Each driven joint of our exoskeleton has a ring-shaped angle sensor that must hang over a turning magnet. Please design its holder. Datum is the joint axis and the metal face you stand on.

The face has two M3 threads, 8 deep, at Y ±35. The sensor is 26 across and 2.5 thick, with a flat 12 from its centre toward +X that sets its angle. It must sit 1.0 above the magnet, whose top is at height 13.5. Under you turns a pulley 47.5 across, also up to 13.5; its belt leaves toward −X. The casing begins at height 26. A wire bundle up to 3.8 thick comes from −X, goes down the hollow axis through the sensor, and must be tied 15.5 from the axis. Loads are small, but it shakes at every step. We need 240 a year.

What counts here is the 1.0 mm gap, so one piece should reach from the metal face to the sensor. I print it in PA12 from powder: a bridge with a pocket, a tie slot and deep screw holes comes out in one go.

Two 10 mm posts stand at Y ±35, well outside the pulley's 23.7 mm radius. They are 14.5 mm high, which puts the sensor's face 1.0 mm above both magnet and pulley. A 3.5 mm deck joins them. The sensor is glued into a pocket from below, against a 1 mm ledge, and the pocket's flat sets its angle with 0.1 mm of play. The ledge leaves a 23 mm opening for the wires.

The screw heads sit deep in the posts, on 4 mm of nylon, so M3 × 10 screws reach 6 mm into the metal. A 3 × 1.3 mm slot for the cable tie runs from side to side through the deck's rim at −X, where a short arm adds 2 mm outside it. The slot is up to 19 mm long, so its powder is pushed out with a wire.

The model, in FreeCAD:

```python
"""Encoder bridge. A ledge sets the encoder's gap, and a flat its angle. The metal face that it stands on is at Z = 72."""

import FreeCAD as App
import Part
from FreeCAD import Vector

CLEAR = {3: 3.4, 4: 4.5, 5: 5.5, 6: 6.6, 8: 9}
COUNTERBORE = {3: 6.5, 4: 8, 5: 9.5, 6: 11}
TIE_SLOT = (3, 1.3)
BOSS_Z = 72
ENCODER, ENCODER_FLAT, ENCODER_Z, BRIDGE_T, BRIDGE_TIE, BRIDGE_FEET = (11, 26, 2.5), 12, 86.5, 3.5, -15.5, [(0, -35), (0, 35)]
FAR = 400


def box(x0, x1, y0, y1, z0, z1):
    return Part.makeBox(x1 - x0, y1 - y0, z1 - z0, Vector(x0, y0, z0))


def discs(spots, d, start=-FAR, end=FAR):
    return [Part.makeCylinder(d / 2, end - start, Vector(x, y, start)) for x, y in spots]


def encoder_pocket(more=0):
    body = Part.makeCylinder(ENCODER[1] / 2 + more, ENCODER[2], Vector(0, 0, ENCODER_Z))
    return body.cut(box(ENCODER_FLAT + more, ENCODER[1], -ENCODER[1], ENCODER[1], ENCODER_Z - 1, ENCODER_Z + ENCODER[2] + 1))


top = ENCODER_Z + BRIDGE_T

ring = Part.makeCylinder((ENCODER[1] + 8) / 2, BRIDGE_T, Vector(0, 0, ENCODER_Z))
arms = box(-5, 5, BRIDGE_FEET[0][1], BRIDGE_FEET[1][1], ENCODER_Z, top)
feet = discs(BRIDGE_FEET, 10, BOSS_Z, top)

tie_end = BRIDGE_TIE - 3.5
tie = box(tie_end, 0, -2.5, 2.5, ENCODER_Z, top)
tie = tie.makeFillet(1, [e for e in tie.Edges
                         if abs(e.CenterOfMass.x - tie_end) < 1e-5 and e.BoundBox.ZLength > BRIDGE_T / 2])

bridge = ring.multiFuse([arms, tie] + feet).removeSplitter()

tie_z = top - BRIDGE_T / 2
bridge = bridge.cut(box(BRIDGE_TIE - TIE_SLOT[0] / 2, BRIDGE_TIE + TIE_SLOT[0] / 2, -FAR, FAR,
                        tie_z - TIE_SLOT[1] / 2, tie_z + TIE_SLOT[1] / 2))

for tool in discs([(0, 0)], ENCODER[1] - 3) + [encoder_pocket(0.1)]:
    bridge = bridge.cut(tool)

for tool in discs(BRIDGE_FEET, CLEAR[3]) + discs(BRIDGE_FEET, COUNTERBORE[3], BOSS_Z + 4):
    bridge = bridge.cut(tool)

result = bridge.removeSplitter()
Part.show(result)
```
